Please design the seal for a KF40 vacuum joint. It sits round a metal ring and is squeezed between two flat flange faces, which stop on that ring 3.9 ±0.1 mm apart.

Taking the joint's axis and the mid-plane between the faces as datum, the metal ring has a round-bottomed groove centred on the mid-plane. Its root is 43 mm in diameter, and it is 0.4 mm deep and 2.8 mm wide at the mouth, before the mouth's edges are rounded R0.15. The rims beside it are 43.8 mm across. The seal goes on over them by hand and must stay on whenever the joint is opened.

The flange faces are 55 mm outside, and the closed clamp leaves 59 mm clear. Outside air at 1 bar pushes the seal inward against vacuum. It meets pump oil mist and water vapour at −10 to 150 °C, with short bakes at 200 °C. Yearly need: 5,000.

Oil mist with 200 °C bakes points to FKM: nitrile fails on heat and EPDM on oil. I take 75 Shore A, compression moulded.

The gap sets the cord. A 5.3 mm section, thinned to 5.27 mm by fitting, is squeezed (5.27 − 3.9)/5.27 = 26%, and 24 to 28% over the gap's tolerance. It also matches the groove, whose width and depth give a 2.65 mm radius.

The bore is 42.5 mm, smaller than the 43 mm root, so the ring grips with 1.2% stretch and needs no glue. Going on over the 43.8 mm rims stretches it 3%, which a hand can do.

Squeezed at constant volume, it bulges to about 55.3 mm, clear of the clamp at 59 mm, and its flat bands stay on the flange faces.

The shape is a plain torus. The mould parts at the bore and the outside, which keeps flash off the two crowns that seal.

The part in CadQuery (millimetres):

```python
"""O-ring. As moulded: its bore is smaller than the seat, where its own tension holds it between the rims."""

import cadquery as cq

O_RING_ID = 42.5  # free
CORD_D = 5.3  # ISO 3601-1 section

seal = (
    cq.Workplane("XZ")
    .center((O_RING_ID + CORD_D) / 2, 0)
    .circle(CORD_D / 2)
    .revolve(360, (-(O_RING_ID + CORD_D) / 2, 0, 0), (-(O_RING_ID + CORD_D) / 2, 1, 0))
)

result = seal
```
